A small circuit board with a lithium cell must come out through the rear plate of a robot's base without disturbing anything else there. The plate has an 86 x 76 mm window and, about its centre, four M4 threads at 80 x 92 mm; the board is 80 x 70 mm and hangs inside on four standoffs with 4 mm M3 studs at 70 x 60 mm. The closure must keep out dust and splashes (IP54) with a 1.5 mm rubber gasket, and it may reach no more than 56 mm from the centre to one side, where a screw tip stands; 400 a year.

The simplest closure is one that carries the board itself: undo four screws and board and cell come out together. That makes it a flat plate with two hole patterns, laser-cut from S235, tapped and zinc-plated.

It measures 106 x 108 mm. At the sides it overlaps the window by 10 mm and stays 3 mm short of the screw tip. Above and below it overlaps by 16 mm, because the M4 holes stand there. They lie outside the window, with nearly 6 mm of gasket between hole and opening, so water at a screw can't creep to the window. Thread locker seals the screws' own threads, which run through the plate.

I make it 4 mm thick for two reasons. It has to press the rubber evenly between screws 80 and 92 mm apart. It also gives the M3 studs eight turns of thread, and they fill their holes to the outer face. With thread locker on them, those four holes need no seal of their own.

CAD program (CadQuery, mm):

```python
"""Battery hatch."""

import cadquery as cq


def grid(us, vs):
    return [(u, v) for u in us for v in vs]


def both(half, centre=0):
    return centre - half, centre + half


CLEAR = {3: 3.4, 4: 4.5, 5: 5.5, 6: 6.6, 8: 9, 10: 11, 12: 13.5}  # ISO 273, medium
BOARD_SCREWS = grid(both(35), both(30))
HATCH_SCREWS = grid(both(40), both(46))

t = 4

result = (
    cq.Workplane("XY")
    .box(2 * 53, 2 * 54, t, centered=(True, True, False))
    .edges("|Z")
    .fillet(6)
    .faces(">Z")
    .workplane(origin=(0, 0, t))
    .pushPoints(HATCH_SCREWS)
    .hole(CLEAR[4])
    .faces(">Z")
    .workplane(origin=(0, 0, t))
    .pushPoints(BOARD_SCREWS)
    .hole(3)
)
```
